The propeller shaft of our bait boat leaves the hull under water. This tube surrounds it, holds the grease that keeps water out, and carries the aft bearing.

Datum is the point where the shaft leaves the hull's fin, z aft along the shaft. The shaft is 4 mm and turns at 5,000 rpm. Forward, a brass bearing head takes the tube in a 10.05 mm socket from z = -59 to -50. The fin has a 10.2 mm hole at z = 0, and its hollow ahead of that is filled with epoxy round the tube. Aft, a flanged bush goes in: 8.44 mm outside, 10 mm long, with a 10 mm flange whose inner face lies at z = 34.

The joint with the head must hold grease. Fresh water and weed. 600 a year.

Brass resists fresh water and solders to the brass head, which gives a joint that holds both grease and alignment. I start from 10 x 8 mm tube, so lathe work is limited to the ends and one seat.

The 10 mm outside leaves 0.05 mm in the head's socket for solder, and passes the fin's hole. The 8 mm bore leaves 2 mm all round the shaft, a store of about π/4 x (8² - 4²) x 83 = 3,100 mm³ of grease between head and bush.

At the aft end I bore a seat 8.4 mm in diameter, so the bush presses in by 0.04 mm. It is 10.5 mm deep, half a millimetre more than the bush, so that the flange and not the bush's end meets the tube. The wall there is still 0.8 mm.

The tube is 93 mm long, from the bottom of the head's socket to the flange.

The part in CadQuery (millimetres):

```python
"""Stern tube."""

import cadquery as cq

TUBE_D = 10
TUBE_BORE = 8
TUBE_IN = -59
TUBE_OUT = 34
BUSH_D = 8.4
BUSH_SEAT = 10.5

result = (
    cq.Workplane("XY", origin=(0, 0, TUBE_IN))
    .circle(TUBE_D / 2)
    .extrude(TUBE_OUT - TUBE_IN)
    .faces("<Z or >Z")
    .edges()
    .chamfer(0.3)
    .cut(
        cq.Workplane("XY", origin=(0, 0, TUBE_IN))
        .circle(TUBE_BORE / 2)
        .extrude(TUBE_OUT - TUBE_IN)
    )
    .cut(
        cq.Workplane("XY", origin=(0, 0, TUBE_OUT))
        .circle(BUSH_D / 2)
        .extrude(-BUSH_SEAT)
    )
)
```
